Please design the bottom shell of a small unmanned survey boat; 200 a year, on a tight tooling budget. Heights are from the flat of the bottom, y from the stem.

The deck meets it on a plane 181 mm high at the stem, rising 1.7° aft. Half-breadths there: 72 at y 30, 166 at 138, 233 at 298, 247 at 560, 244 at 917, then 33 mm corners into a transom at 950. All up the boat weighs 21.5 kg and may draw 110 mm. It is driven onto shingle at 2 m/s, in salt water and sun.

Two thrusters hang at the stern, 148 mm either side of the centreline, with ducts up to 80 mm and feet of 25 x 30 mm against the hull. Frames, foam and seam strips get bonded to the inside, so that face must be true.

Shingle and a true inside face settle the process. I vacuum-form ASA over a raised tool: the sheet touches at the keel first and stays thick there, and the inside copies the tool. The mean wall is 4.5 mm. ASA stands sunlight, and one simple tool suits 200 a year.

Everything must release upward off that tool. The topsides lean in by 3° or more below the seam, and the transom rakes 1.5°, which with the seam's slope makes 3.2° of draft.

The bottom is flat for about 170 mm at the stern and narrows to a point forward, which gives buoyancy at small draught. On each side a tunnel rises to 57 mm for the duct. In its roof is a seat 40 mm wide, about 50 long and 13 deep for the thruster's foot, with 8° of draft on its sides and rounded edges so that the sheet can follow. An 80 mm duct still hangs at least 23 mm below the bottom; a deeper tunnel would cost buoyancy aft, where the battery lies.

The model, in CadQuery:

```python
"""Lower hull."""

import math
import cadquery as cq

LENGTH = 950
HULL_WALL = 4.5
SEAM_Z, SEAM_RISE = 181, 1.7  # height at the bow; degrees up toward the stern
STERN_R, TRANSOM_R = 33, 10  # corners at the seam; edge round the bottom
TRANSOM_RAKE = 1.5  # degrees; with the seam's rise it gives the transom 3.2 of draft on its tool
GUNWALE, GUNWALE_DRAFT, BULGE = 9, 3, 13
FILLET = 6.5
SEAM_LINE = ((0, 0), (32, 7), (72, 30), (119, 77), (166, 138), (205, 210), (233, 298), (244, 410), (247, 560), (248, 735), (244, 917))
RUNNER = ((0, 58, 107), (15, 61, 105), (37, 76, 98), (70, 109, 85), (106, 158, 71), (142, 222, 56), (174, 305, 42), (197, 410, 30), (210, 555, 21), (212, 732, 17), (204, 917, 15))
ROOF_OUT = ((0, 80, 84), (12, 83, 83), (29, 96, 83), (54, 125, 82), (84, 172, 80), (113, 234, 78), (140, 314, 76), (160, 415, 73), (172, 557, 68), (177, 733, 62), (177, 917, 57))
ROOF_IN = ((0, 103, 64), (9, 106, 64), (21, 118, 66), (39, 145, 71), (62, 188, 76), (84, 246, 80), (99, 323, 81), (108, 420, 78), (112, 559, 71), (114, 734, 63), (114, 917, 57))
CHINE = ((0, 135, 41), (6, 137, 40), (13, 147, 36), (21, 169, 28), (33, 206, 18), (48, 259, 9), (64, 332, 3), (78, 425, 0), (88, 561, 0), (94, 735, 0), (99, 917, 0))
FLAT = ((0, 330, 0), (6, 331, 0), (13, 336, 0), (22, 348, 0), (32, 368, 0), (42, 398, 0), (50, 440, 0), (56, 500, 0), (60, 600, 0), (62, 745, 0), (62, 917, 0))
BLENDS = (0.15, 0.12, 0.72, 0.55, 0.5, 0.72, 0.7, 1)  # where one round of a section hands over to the next, along each leg
NOTCH_X, NOTCH_Y, NOTCH_Z, NOTCH_W, NOTCH_DRAFT, NOTCH_R = 148, 895, 70, 40, 8, 5  # thruster seats
NOTCH_CLOSE = 2.5  # degrees by which a seat's sides draw in toward the transom
NOTCH_SPREAD = 0.95  # walls by which a seat's roof is wider inside the hull
TRANSOM_TOP, RAKE = SEAM_Z + LENGTH * math.tan(math.radians(SEAM_RISE)), math.tan(math.radians(TRANSOM_RAKE))
SEAM = cq.Plane((0, 0, SEAM_Z), (1, 0, 0), (0, 0, 1)).rotated((SEAM_RISE, 0, 0))
UP = cq.Vector(0, 0, 1)


def height_of(plane, y):
    return plane.origin.z + (y - plane.origin.y) * plane.yDir.z / plane.yDir.y


def eased(t):
    t = min(max(t, 0), 1)
    return t * t * (3 - 2 * t)


def arc_at(start, corner, end, t):
    weight = math.cos((corner - start).getAngle(end - corner) / 2)
    a, b, c = (1 - t) ** 2, 2 * weight * t * (1 - t), t * t
    return (start * a + corner * b + end * c) / (a + b + c)


def faired(line, steps):
    """Points on a fair curve through one line of the table of offsets, steps of them to a station."""
    points = [cq.Vector(-p[0], *p[1:]) for p in line[:0:-1]] + [cq.Vector(*p) for p in line]
    batten = cq.Edge.makeSpline(points, parameters=list(range(len(points))))
    return [batten.positionAt(len(line) - 1 + k / steps, mode="parameter") for k in range((len(line) - 1) * steps + 1)]


def mirrored(p):
    return cq.Vector(-p.x, p.y, p.z)


def inside_of(sections, wall):
    """The sections one wall further in."""
    def tangent(a, p, b):
        u, v = p - a, b - p
        return u * v.dot(v) + v * u.dot(u) if u.Length and v.Length else u + v

    rows = [[mirrored(p) for p in sections[1]], *sections, sections[-1]]
    moved = []
    for before, row, after in zip(rows, rows[1:], rows[2:]):
        along = [tangent(a, p, b) for a, p, b in zip(row[:1] + row, row, row[1:] + row[-1:])]
        moved.append([p + t.cross(tangent(a, p, b)).normalized() * wall for a, p, b, t in zip(before, row, after, along)])
    return moved


def trimmed(row, rim):
    """The section from where it meets the plane rim."""
    depths = [(p - rim.origin).dot(rim.zDir) for p in row]
    k = next(k for k in range(1, len(row)) if depths[k] * depths[-1] > 0)
    return [row[k] + (row[k - 1] - row[k]) * (depths[k] / (depths[k] - depths[k - 1]))] + row[1:]


def lofted(sections):
    """The skin through these sections, and its edges: at the rim, at the far side and at the last section."""
    places = [0.0]
    for k in range(len(sections[0]) - 1):
        places.append(places[-1] + sum((row[k + 1] - row[k]).Length for row in sections[::8]))
    wires = [cq.Wire.assembleEdges([cq.Edge.makeSpline(row, parameters=places)]) for row in sections]
    skin = next(face for face in cq.Solid.makeLoft(wires).Faces() if face.geomType() == "BSPLINE")
    middle, last = sections[len(sections) // 2], sections[-1]
    marks = [cq.Vertex.makeVertex(*p.toTuple()) for p in (middle[0], middle[-1], last[len(last) // 2])]
    return skin, *(min(skin.Edges(), key=lambda e: e.distance(mark)) for mark in marks)


def hollowed(outer, inner, rim):
    """What lies between two solids that both end on the plane rim."""
    mouths = [min(body.Faces(), key=lambda face: abs((face.Center() - rim.origin).dot(rim.zDir))) for body in (outer, inner)]
    skins = [face for face in outer.Faces() + inner.Faces() if face not in mouths]
    edge = cq.Face.makeFromWires(mouths[0].outerWire(), [mouths[1].outerWire()])
    return cq.Solid.makeSolid(cq.Shell.makeShell([*skins, edge])).fix()


def hull_sections():
    """From the gunwale over the runner and through the tunnel to the flat, at each station."""
    sections = []
    seam_line = faired(SEAM_LINE, 12)
    for k, (seam, runner, roof_out, roof_in, chine, flat) in enumerate(zip(seam_line, *(faired(line, 12) for line in (RUNNER, ROOF_OUT, ROOF_IN, CHINE, FLAT)))):
        out = (seam_line[min(k + 1, len(seam_line) - 1)] - seam_line[k - 1]).cross(UP).normalized() if k else cq.Vector(0, -1, 0)
        seam, rising = seam + UP * height_of(SEAM, seam.y), UP + out * math.tan(math.radians(GUNWALE_DRAFT))
        gunwale = seam - rising * GUNWALE
        bilge = (gunwale + runner) / 2 + out * (BULGE * eased(seam.y / 500))
        forefoot = cq.Vector((chine.x + flat.x) / 2, (chine.y + flat.y) / 2, 0)
        corners = [seam, gunwale, bilge, runner, roof_out, roof_in, chine, forefoot, flat]
        joints = [a + (b - a) * share for a, b, share in zip(corners, corners[1:], BLENDS)]
        rounds = [arc_at(a, corner, b, t / 7) for a, corner, b in zip(joints, corners[1:], joints[1:]) for t in range(7)]
        sections.append([seam, *rounds, flat])
    # The last sections turn in to the transom, widely at the seam and tightly round the bottom.
    last, start = sections[-1], SEAM_LINE[-2][1]
    radii = [TRANSOM_R + (STERN_R - TRANSOM_R) * eased((p.z - 50) / 150) * (p.x > RUNNER[-1][0]) for p in last]
    sections = [[p + cq.Vector(0, (STERN_R - r) * max(p.y - start, 0) / (LENGTH - STERN_R - start), 0) for p, r in zip(row, radii)] for row in sections]
    *sections, last = sections
    for _ in range(2):
        sections.append([p + (q - p) * 0.4 for p, q in zip(last, sections[-1])])
    sections.append(last)
    inward = [(a - b).cross(cq.Vector(0, 1, 0)).normalized() for a, b in zip(last[:1] + last, last[1:] + last[-1:])]
    inward[-1] = UP
    for turn in (math.radians(10 * k) for k in range(1, 10)):
        sections.append([p + (cq.Vector(n.x, 0, n.z) * TRANSOM_R - cq.Vector(r - TRANSOM_R, 0, 0)) * (1 - math.cos(turn)) + cq.Vector(0, r * math.sin(turn), 0) for p, n, r in zip(last, inward, radii)])
    return [[p - cq.Vector(0, RAKE * (height_of(SEAM, p.y) - p.z) * eased((p.y - start) / (LENGTH - STERN_R - start)), 0) for p in row] for row in sections]


def hull_shaped(sections):
    """A solid through these sections, closed by the flat of the bottom, the transom and a flat top."""
    def across(p):
        return cq.Edge.makeLine(p, mirrored(p))

    def planar(*edges):
        return cq.Face.makeFromWires(cq.Wire.assembleEdges(edges))

    skin, rim, flat, stern = lofted(sections)
    top, foot = (across(v.Center()) for v in sorted(stern.Vertices(), key=lambda v: v.Z, reverse=True))
    start, middle, end = (flat.paramAt(d) for d in (0, 0.5, 1))
    fore, aft = sorted((flat.trim(start, middle), flat.trim(middle, end)), key=lambda e: e.Center().y)
    bottom = [planar(fore, across(flat.positionAt(0.5)), fore.mirror("YZ")), cq.Face.makeRuledSurface(aft, aft.mirror("YZ"))]
    ends = [planar(rim, top, rim.mirror("YZ")), planar(stern, top, stern.mirror("YZ"), foot)]
    return cq.Solid.makeSolid(cq.Shell.makeShell([skin, skin.mirror("YZ"), *bottom, *ends])).fix()


def hull_rows(wall):
    """The hull's sections one wall further in, up to the seam."""
    *rows, transom = inside_of(hull_sections(), -wall)
    rows = [[*row[:-1], cq.Vector(row[-1].x, row[-1].y, wall)] if row[-1].y < SEAM_LINE[-1][1] else row for row in rows]
    return [trimmed(row, SEAM) for row in (*rows, [cq.Vector(p.x, LENGTH - wall - RAKE * (TRANSOM_TOP - p.z), p.z) for p in transom])]


def notches(wall):
    """The two thruster seats, grown by a wall."""
    spread = NOTCH_SPREAD * wall
    nose, close, run = NOTCH_W / 2 + spread, math.radians(NOTCH_CLOSE), LENGTH - NOTCH_Y
    x, y = nose * math.cos(close), nose * math.sin(close)
    dx, dy = run * math.sin(close), run * math.cos(close)
    return (
        cq.Workplane("XY", origin=(NOTCH_X, NOTCH_Y + NOTCH_W / 2, NOTCH_Z + wall))
        .moveTo(-x, y)
        .threePointArc((0, -nose), (x, y))
        .lineTo(x - dx, y + dy)
        .lineTo(-x + dx, y + dy)
        .close()
        .extrude(-40, taper=-NOTCH_DRAFT)
        .faces(">Z")
        .edges()
        .fillet(NOTCH_R + spread)
        .mirror("YZ", union=True)
    )


def notched_skin(wall):
    """With the thruster seats, blended into the tunnels and the transom."""
    seats = notches(wall)
    solids, creases = seats.val(), cq.Compound.makeCompound(seats.edges().vals())

    def on_mouth(edge):
        """Whether the edge runs over a seat's faces, not along its own edges."""
        middle = cq.Vertex.makeVertex(*edge.positionAt(0.5).toTuple())
        return middle.distance(solids) < 0.01 < middle.distance(creases)

    body = cq.Workplane(obj=hull_shaped(hull_rows(wall))).cut(seats)
    return body.edges().filter(on_mouth).fillet(FILLET - wall).val()


hull = hollowed(notched_skin(0), notched_skin(HULL_WALL), SEAM)

result = cq.Workplane(obj=hull.clean())
```
